- Holds an encoder's LED and circuit board round a turning glass disc; 6,000 a year.
- Datum: the motor housing's rear seat, z = 0.
- Housing: centring rim, 32.06 mm bore, 2 mm high. M2 threads at 12 mm radius, 0° and 180°, used with 5 mm washers.
- Inside: a bearing plate 0.8 mm thick, to 9.3 mm radius towards these threads, with ears to 14.15 mm radius at 60° and 240°; two screw heads on the ears, to 13.9 mm radius and z = 2.8.
- Disc: 21 mm across, z = 9.55 to 10.55. Its 11 mm hub has set screws at 0° and 90°, z = 6.35, tightened in place.
- Board: underside z = 11.6, 31.8 mm across; 1.5 mm locating holes at radius 13.7, 30° and 205°; 2.2 mm tapping screws at radius 13.3, 135° and 315°; sensor at (0, -9).
- LED: 3 mm, flange 3.8 mm, facing the sensor, flange base at z = 3.5.
- Angle to be trimmed by at least 4° each way.
- Up to about 95 °C.

One moulding holds LED and sensor together, so their alignment does not depend on how the carrier is fitted. PBT with 30% glass stays stiff when warm.

The ring is 32 mm outside and 28.8 mm inside, which clears the screw heads by 0.5 mm and the bearing plate's ears by 0.25 mm. Its 2.5 mm foot is turned after moulding, because it centres the sensor in the housing's rim.

Two tabs carry slots 4 mm long. An M2 screw can move 1 mm each way in them, which at 12 mm radius is 4.8° of trim.

Windows 8 mm wide at 0° and 90° let a key reach the hub's set screws. Those at 0° and 180° also make room for the washers, which would otherwise touch the ring.

Two pins locate the board with 0.04 mm of play, and two posts take its screws. Locating by the screws would add their hole clearance.

The LED sits in a 5.8 mm holder on a thin web. The holder ends at z = 8, 1.5 mm below the disc.

The model, in build123d:

```python
"""Encoder carrier."""

from math import cos, radians, sin, tan
from build123d import *

LEAD = 0.3
REAR_SCREW_R, PHASING_ANGLES = 12, (0, 180)
CARRIER_D, CARRIER_ID, CARRIER_H, CARRIER_FOOT, CARRIER_DRAFT = 32, 28.8, 11.6, 2.5, 1
CARRIER_WINDOW, WINDOW_ANGLES = 8, (0, 90, 180)
TAB_FROM, TAB_W, PHASING_SLOT = 9.8, 7, (4, 2.3)
POST_R, POST_D, POST_HOLE, POST_DEPTH, POST_ANGLES = 13.3, 4.4, 1.85, 7.2, (135, 315)
PIN_R, PIN_D, PIN_H, PIN_POST_D, PIN_PLAY, PIN_ANGLES = 13.7, 1.5, 1.5, 2.8, 0.04, (30, 205)
TRACK_R = 9
LED_D = 3
LED_FLANGE_D = 3.8
LED_AT = 3.5
HOLDER_D, HOLDER_TOP, HOLDER_WEB, LED_PLAY = 5.8, 8, 1.2, 0.08
UP = (Align.CENTER, Align.CENTER, Align.MIN)
DOWN = (Align.CENTER, Align.CENTER, Align.MAX)


def polar(r, angle):
    return r * cos(radians(angle)), r * sin(radians(angle))


def around(r, angles, z=0):
    return [(*polar(r, a), z) for a in angles]


def lean(height, draft):
    return height * tan(radians(draft))


def half_section(points):
    """The (radius, z) outline of a round feature."""
    with BuildSketch(Plane.XZ) as section:
        Polygon(*points, align=None)
    return section.sketch


def taper_pin(d, height, draft):
    """A core pin or boss that narrows from d at z = 0 toward height (which may be negative)."""
    with BuildPart() as pin:
        revolve(half_section([(0, 0), (d / 2, 0), (d / 2 - lean(abs(height), draft), height), (0, height)]), Axis.Z)
    return pin.part


def edges_at(shape, z):
    """The edges that lie flat at a height."""
    return [e for e in shape.edges() if abs(e.bounding_box().min.Z - z) + abs(e.bounding_box().max.Z - z) < 0.01]


stock = 0.0

outer, inner, rise = CARRIER_D / 2, CARRIER_ID / 2, CARRIER_H - CARRIER_FOOT
draft, parting = lean(rise, CARRIER_DRAFT), Plane.XY.offset(CARRIER_FOOT)
with BuildPart() as carrier:
    revolve(half_section([(inner, 0), (outer + stock - LEAD, 0), (outer + stock, LEAD), (outer + stock, CARRIER_FOOT), (inner, CARRIER_FOOT)]), Axis.Z)
    revolve(half_section([(outer, CARRIER_FOOT), (outer - draft, CARRIER_H), (inner + draft, CARRIER_H), (inner, CARRIER_FOOT)]), Axis.Z)
    # tabs with slots, in which the encoder is turned for phasing
    with BuildSketch():
        Circle(inner + 0.5)
        Rectangle(CARRIER_D, TAB_W, mode=Mode.INTERSECT)
        Rectangle(2 * TAB_FROM, CARRIER_D, mode=Mode.SUBTRACT)
        with Locations(*around(REAR_SCREW_R, PHASING_ANGLES)):
            SlotOverall(*PHASING_SLOT, rotation=90, mode=Mode.SUBTRACT)
    extrude(amount=CARRIER_FOOT)
    # posts for the board
    with Locations(*around(POST_R, POST_ANGLES, CARRIER_FOOT)):
        add(taper_pin(POST_D + draft, rise, 0.6))
    with Locations(*around(POST_R, POST_ANGLES, CARRIER_H)):
        Cylinder(POST_HOLE / 2, POST_DEPTH, align=DOWN, mode=Mode.SUBTRACT)
    with Locations(*around(PIN_R, PIN_ANGLES, CARRIER_FOOT)):
        add(taper_pin(PIN_POST_D + draft, rise, 0.6))
    with Locations(*around(PIN_R, PIN_ANGLES, CARRIER_H)):
        Cylinder((PIN_D - PIN_PLAY) / 2, PIN_H, align=UP)
    chamfer(edges_at(carrier, CARRIER_H + PIN_H), LEAD)
    # holder of the LED, on a web
    with Locations((0, -TRACK_R, CARRIER_FOOT)):
        add(taper_pin(HOLDER_D, HOLDER_TOP - CARRIER_FOOT, CARRIER_DRAFT))
    with BuildSketch(parting):
        with Locations((0, -inner - 0.5)):
            Rectangle(HOLDER_WEB, inner - TRACK_R - LED_D / 2, align=(Align.CENTER, Align.MIN))
    extrude(amount=HOLDER_TOP - CARRIER_FOOT - 1, taper=CARRIER_DRAFT)
    with Locations((0, -TRACK_R)):
        Hole(LED_D / 2 + LED_PLAY)
        Cylinder(LED_FLANGE_D / 2 + LED_PLAY, LED_AT + 1, align=UP, mode=Mode.SUBTRACT)
    # windows
    with BuildSketch(parting):
        for angle in WINDOW_ANGLES:
            with Locations(polar(outer - 1, angle)):
                Rectangle(4, CARRIER_WINDOW, rotation=angle)
    extrude(amount=rise, taper=-CARRIER_DRAFT, mode=Mode.SUBTRACT)

result = carrier.part
```
